It forms the floor of a grain hopper and leads the grain sideways to a spout, because the motor stands below the middle. The datum is the spout's axis and the funnel's lowest face. The spout is 32 mm outside. The hopper's wall, 284 mm outside, has its axis 54 mm back from there and its lower edge at 98 mm. The load, 200 N, rests on a housing rim of 186.4 mm inside diameter, at 66 mm height, with its axis 34 mm back. Grain should slide down by itself as far as possible, and wheat rests at roughly 25 to 28°. The factory needs 20,000 each year.

Three circles on three different axes have to be joined, which suits a drawn part: 0.8 mm DC01, drawn in three steps and trimmed. Every wall below the rim opens toward the mouth so that it leaves the punch. The 32.4 mm hole for the spout is pierced last, so drawing can't distort it.

The lower cone falls 32° on its long side, steeper than wheat rests. Above it, a narrow conical seat at 22° lands on the housing's rim and centres itself there; its slope avoids a level ledge for grain.

The shoulder outside the seat also falls only about 22° on its long side. It needs the machine's vibration to clear; 32° there would make the draw 14 mm deeper.

An upright rim, 11 mm high and 284.4 mm inside, takes the hopper's wall with 0.2 mm all round.

The part in build123d (millimetres):

```python
"""Funnel. The origin is on the hopper's axis, level with the funnel's lowest face; the spout's axis is at x = 54."""

from math import radians, tan
from build123d import *

FEED_X = 66
SPOUT_HOLE = 32.4
HOUSING_X = 32
HOUSING_R = 94
HOUSING_T = 0.8
HOPPER_X = 12
HOPPER_R = 142
FUNNEL_T, FUNNEL_RIM, FUNNEL_RISE, FUNNEL_FILLET, FUNNEL_PLAY = 0.8, 11, 29, 4, 0.2
FUNNEL_DEPTH, FUNNEL_FOOT = 66, 21
FUNNEL_SEAT, SEAT_SLOPE = (89, 95), 22  # the slope runs on over the housing's rim, and leaves no ledge for grain
RIM_R = HOUSING_R - HOUSING_T
SEAT_RISE = tan(radians(SEAT_SLOPE))


def funnel_form():
    """The outside of the hopper's floor, solid: two skewed cones with a conical seat between them, and the rim."""
    seat = [(HOUSING_X, FUNNEL_DEPTH + (r - RIM_R) * SEAT_RISE, r) for r in FUNNEL_SEAT]
    with BuildPart() as form:
        for x, z, r in ((FEED_X, 0, FUNNEL_FOOT), *seat, (HOPPER_X, FUNNEL_DEPTH + FUNNEL_RISE, HOPPER_R + FUNNEL_PLAY + FUNNEL_T)):
            with BuildSketch(Plane(origin=(x - HOPPER_X, 0, z))):
                Circle(r)
        loft(ruled=True)
        extrude(form.faces().sort_by(Axis.Z)[-1], FUNNEL_RIM)
        fillet(form.edges().filter_by(lambda edge: edge.is_closed).sort_by(Axis.Z)[:-1], FUNNEL_FILLET)
    return form.part


with BuildPart() as funnel:
    add(funnel_form())
    offset(amount=-FUNNEL_T, openings=funnel.faces().sort_by(Axis.Z)[-1])
    with Locations((FEED_X - HOPPER_X, 0)):
        Hole(SPOUT_HOLE / 2)

result = funnel.part
```
